This contact lets a cleaning robot charge from its dock: a sprung pin presses up on it with about 2 N and passes 1.2 A at 20 V, landing up to 8 mm off centre in any direction. Measured from the centre of an 18.6 mm square opening, at the outer face of the robot's 2.5 mm thick bottom cover, two posts for 2.2 mm screws stand 13.5 mm to either side, and their ends lie 6.9 mm above that face; a wire tag goes under one screw. The contact face should stand 0.3 to 1 mm proud of the cover, door sills scrape over it, floors may be damp, there are 20 mm of room to each side, and 600,000 are needed a year.

The pin's scatter sets the face: 18 mm square leaves 1 mm beyond the 8 mm error, of which the two bent edges round off 0.9 mm, and 0.3 mm to the opening all round. The screws sit higher than the face, so the pad is a hat. Its flanges lie against the posts, and its crown reaches down through the cover and stands 0.6 mm proud.

Brass strip of 0.4 mm conducts well and bends easily. It is blanked and formed in one tool, which suits 600,000 a year, then nickel-plated against damp and wear. The bends have 0.5 mm inside radius. The crown's other two edges are plain cuts, which are tumbled smooth because sills scrape over them. Each flange reaches 17 mm from the centre and has a 2.5 mm hole for its screw. The whole piece is live, so the wire tag needs no solder joint on the pad.

CAD program (FreeCAD, mm):

```python
"""Charging pad. A hat, screwed under the chassis, that looks through the bottom cover.

z counts up from the floor; the cover's outer face lies at COVER_Z, and x = y = 0 is the middle of its opening."""

import math
import FreeCAD as App
import Part
from FreeCAD import Vector

SIDES = (1, -1)  # left, right
SMALL_CLEAR = 2.5


def both(*spots):
    """Each spot on the left side, then on the right."""
    return [(side * x, y) for x, y in spots for side in SIDES]


COVER_Z = 10
PAD_SIZE = 18
PAD_SEAT = 16.5
PAD_REACH = 13.5


def outline(points, y):
    """A polygon of (x, z) at y, with its corners rounded to a corner's third number."""
    corners = [Vector(p[0], y, p[1]) for p in points]
    edges, ends = [], []
    for i, p in enumerate(points):
        corner = corners[i]
        radius = p[2] if len(p) > 2 else 0
        if not radius:
            ends.append((corner, None, corner))
            continue
        back = (corners[i - 1] - corner).normalize()
        ahead = (corners[(i + 1) % len(corners)] - corner).normalize()
        angle = back.getAngle(ahead) / 2
        reach = radius / math.tan(angle)
        middle = (back + ahead).normalize() * (radius / math.sin(angle) - radius)
        ends.append((corner + back * reach, corner + middle, corner + ahead * reach))
    for i, (start, middle, end) in enumerate(ends):
        if middle is not None:
            edges.append(Part.Arc(start, middle, end).toShape())
        edges.append(Part.LineSegment(end, ends[(i + 1) % len(ends)][0]).toShape())
    return Part.Face(Part.Wire(edges))


def bores(spots, d, floor, mouth):
    """Round holes, d across."""
    return [Part.makeCylinder(d / 2, mouth - floor, Vector(x, y, floor)) for x, y in spots]


PAD_T, PAD_Z, PAD_BEND, PAD_FLANGE = 0.4, COVER_Z - 0.6, 0.5, 17

half, t, r = PAD_SIZE / 2, PAD_T, PAD_BEND
under = [(half, PAD_Z, r + t), (half, PAD_SEAT, r), (PAD_FLANGE, PAD_SEAT)]
over = [(PAD_FLANGE, PAD_SEAT + t), (half - t, PAD_SEAT + t, r + t), (half - t, PAD_Z + t, r)]
profile = outline(under + over + [(-x, *rest) for x, *rest in (under + over)[::-1]], -half)
contact = profile.extrude(Vector(0, PAD_SIZE, 0))
contact = contact.cut(bores(both((PAD_REACH, 0)), SMALL_CLEAR, PAD_SEAT - 1, PAD_SEAT + 1))

result = contact
Part.show(result)
```
